This bracket links a robot carriage to the moving end of its cable chain. Take x from the deck's near edge, y from the track's centre line and z from the floor. The deck's side face is at y 475, from z 465 to 500, and can be tapped. The chain's end stands on its foot at z 416, centred on y 600, and is held by two M6 screws at x 570, y 555 and 645. From x 510 back towards the near edge, the chain hangs free at the same height; it sags up to 35 mm and pivots there, so nothing may lie under it. Above the deck's edge the lid of a junction box comes down to z 512.4, and a plug hangs down from x 632 onwards. The chain's end weighs on the bracket with 87 N and pulls with about 100 N along x. Chips and coolant are about. 100 a year.

A bent sheet does this in one piece: a leg on the deck's side and a shelf under the chain's end. I laser-cut it from 6 mm S235, bend it once with an inside radius of 8, tap the shelf and paint it.

The shelf reaches out to y 675, the chain's full width, but it is only 80 long, from x 540 to 620. Further back the sagging chain would strike it, and beyond 620 is the plug. The weight acts 119 from the leg: 87 x 119 / (80 x 6² / 6) = 22 MPa. The pull along x also twists the leg, 122 from its middle: 3 x 100 x 122 / (80 x 6²) = 13 MPa of shear. Together they make √(22² + 3 x 13²), about 31 MPa, and S235 yields at 235.

The leg runs along the deck from x 10 to 620 and takes four M8 screws in the middle of the deck's edge. One sits at x 595, right above the shelf, where the load comes in. Its top edge is at z 505, which leaves 7.4 under the junction box's lid. An edge at z 512 would leave only 0.4. That is too little: the M8 screws have 0.5 of play to each side in their 9 mm holes, so a bracket that sits high would meet the lid and keep it from going home.

CAD program (build123d, mm):

```python
"""Tow bracket."""

import math
from collections import namedtuple
from build123d import *

PLATE_T = 20
DECK_X = 760
DECK_W = 950
DECK_T = 35
DECK_TOP = 500
DECK_UNDER = DECK_TOP - DECK_T
DECK_HALF = DECK_W / 2
CHAIN_Y, CHAIN_W, CHAIN_H, CHAIN_PITCH, CHAIN_FIXED_X = 600, 150, 80, 90, 3700
CHAIN_BENDS, CHAIN_RUNS = 7, (31, 4)  # hinges in the half turn; links that lie below and stand above
CHAIN_BEND = 180 / CHAIN_BENDS
CHAIN_MOVING_X = CHAIN_FIXED_X - CHAIN_PITCH * (CHAIN_RUNS[0] - CHAIN_RUNS[1])
TROUGH_T = 2
CHAIN_LOW = PLATE_T + TROUGH_T + CHAIN_H / 2
CHAIN_HIGH = CHAIN_LOW + CHAIN_PITCH / math.tan(math.radians(CHAIN_BEND / 2))
TOW_T, TOW_SPAN, TOW_SHELF_X, TOW_TOP = 6, (10, 620), 540, 505  # the top stays clear of the junction box's lid
PITCH = {4: 0.7, 5: 0.8, 6: 1, 8: 1.25, 10: 1.5, 12: 1.75, 16: 2, 18: 1, 20: 2.5, 24: 3}
CLEARANCE = {4: 4.5, 5: 5.5, 6: 6.6, 8: 9, 10: 11, 12: 13.5, 16: 17.5, 20: 22, 24: 25}
COUNTERBORE = {4: 8, 5: 10, 6: 11, 8: 15, 10: 17.5, 12: 20, 16: 25}
X, Y, Z = Vector(1, 0, 0), Vector(0, 1, 0), Vector(0, 0, 1)
CUT = Mode.SUBTRACT


def facing(origin, normal, x_dir=None):
    """A work plane; its x runs along X, or along Y on a plane that looks along X."""
    return Plane(origin, x_dir or (Y if abs(Vector(normal).X) > 0.99 else X), normal)


def outline(points, on=Plane.XY, radius=0):
    """A closed polygon on a plane; a third number on a point, or radius, rounds that corner."""
    edges, ends = [], []
    for before, corner, after in zip([points[-1], *points], points, [*points[1:], points[0]]):
        at, r = Vector(*corner[:2]), corner[2] if len(corner) > 2 else radius
        a, b = (Vector(*before[:2]) - at).normalized(), (Vector(*after[:2]) - at).normalized()
        half = math.radians(a.get_angle(b)) / 2
        ends.append((at + a * (r / math.tan(half)), at + (a + b).normalized() * (r / math.sin(half) - r) if r else None, at + b * (r / math.tan(half))))
    for (start, middle, end), following in zip(ends, [*ends[1:], ends[0]]):
        if middle is not None:
            edges.append(Edge.make_three_point_arc(start, middle, end))
        edges.append(Edge.make_line(end, following[0]))
    face = Face(Wire(edges))
    return on * (face if face.normal_at().Z > 0 else -face)


def folded(path, t, on, r=None):
    """The section of a bent sheet: path is one of its faces, the metal lies to the left, r is the inside radius."""
    points, r = [Vector(*p) for p in path], r or t
    ways = [(b - a).normalized() for a, b in zip(points, points[1:])]
    lefts = [Z.cross(w) for w in ways]
    shifts = [lefts[0], *((a + b) / (1 + a.dot(b)) for a, b in zip(lefts, lefts[1:])), lefts[-1]]
    turns = [0, *(a.cross(b).Z for a, b in zip(ways, ways[1:])), 0]
    near = [(p.X, p.Y, turn and r + t * (turn > 0)) for p, turn in zip(points, turns)]
    far = [((p + s * t).X, (p + s * t).Y, turn and r + t * (turn < 0)) for p, s, turn in zip(points, shifts, turns)]
    return outline(near + far[::-1], on)


Turned = namedtuple("Turned", "outer inner")


def half_section(shape, on=Plane.XY):
    inner = shape.inner or [(0, shape.outer[0][1]), (0, shape.outer[-1][1])]
    return outline([*shape.outer, *inner[::-1]], Plane(on.origin, on.x_dir, -on.y_dir))


Holes = namedtuple("Holes", "kind plane at d depth through sink sink_d pitch", defaults=(True, 0, 0, 0))


def clear(plane, at, screw, depth, sink=0, sink_d=None):
    """Clearance holes from a plane that looks out of the metal, counterbored by sink."""
    return Holes("drill", plane, at, CLEARANCE[screw], depth, True, sink, sink_d or (COUNTERBORE[screw] if sink else 0))


def tapped(plane, at, screw, depth, through=False, sink=0, sink_d=0, pitch=None):
    """Threads to a depth below the plane, spot-faced by sink."""
    return Holes("tap", plane, at, screw, depth, through, sink, sink_d, pitch or PITCH[screw])


def drill(*patterns):
    for h in patterns:
        over = 0.5 * h.through
        with Locations(*[h.plane.location * Pos(*p) for p in h.at]):
            steps = [(h.sink_d / 2, 0), (h.sink_d / 2, -h.sink), (h.d / 2, -h.sink)] if h.sink else [(h.d / 2, 0)]
            if h.kind == "countersink":
                steps = [(h.sink_d / 2, 0), (h.d / 2, (h.d - h.sink_d) / 2)]
            steps.append((h.d / 2, -h.depth - over))
            if h.kind == "tap" and not h.through:
                core = (h.d - h.pitch) / 2
                steps += [(core, -h.depth), (core, -h.depth - 3 * h.pitch)]
            add(Solid.revolve(half_section(Turned(steps, ())), 360, Axis.Z), mode=CUT)


TOW_SCREWS = [(x, DECK_TOP - DECK_T / 2) for x in (150, 290, 430, 595)]
TOW_SHELF = CHAIN_HIGH - CHAIN_H / 2
CHAIN_SCREWS = [(60, -45), (60, 45)]
TOW_HOLES = {"deck": clear(facing((0, DECK_HALF + TOW_T, 0), Y), [(x, -z) for x, z in TOW_SCREWS], 8, TOW_T),
             "chain": tapped(Plane.XY.offset(TOW_SHELF), [(CHAIN_MOVING_X - DECK_X + x, CHAIN_Y + y) for x, y in CHAIN_SCREWS], 6, TOW_T, True)}

with BuildPart() as bracket:
    extrude(folded([(DECK_HALF, TOW_TOP), (DECK_HALF, TOW_SHELF - TOW_T), (CHAIN_Y + CHAIN_W / 2, TOW_SHELF - TOW_T)], TOW_T, Plane.YZ.offset(TOW_SPAN[0]), 8), TOW_SPAN[1] - TOW_SPAN[0], dir=X)
    extrude(outline([(0, DECK_UNDER, 0), (TOW_SHELF_X, DECK_UNDER, 10), (TOW_SHELF_X, TOW_SHELF - 20, 0), (0, TOW_SHELF - 20, 0)], Plane.XZ), -CHAIN_Y - CHAIN_W, mode=CUT)
    drill(*TOW_HOLES.values())

result = bracket.part
```
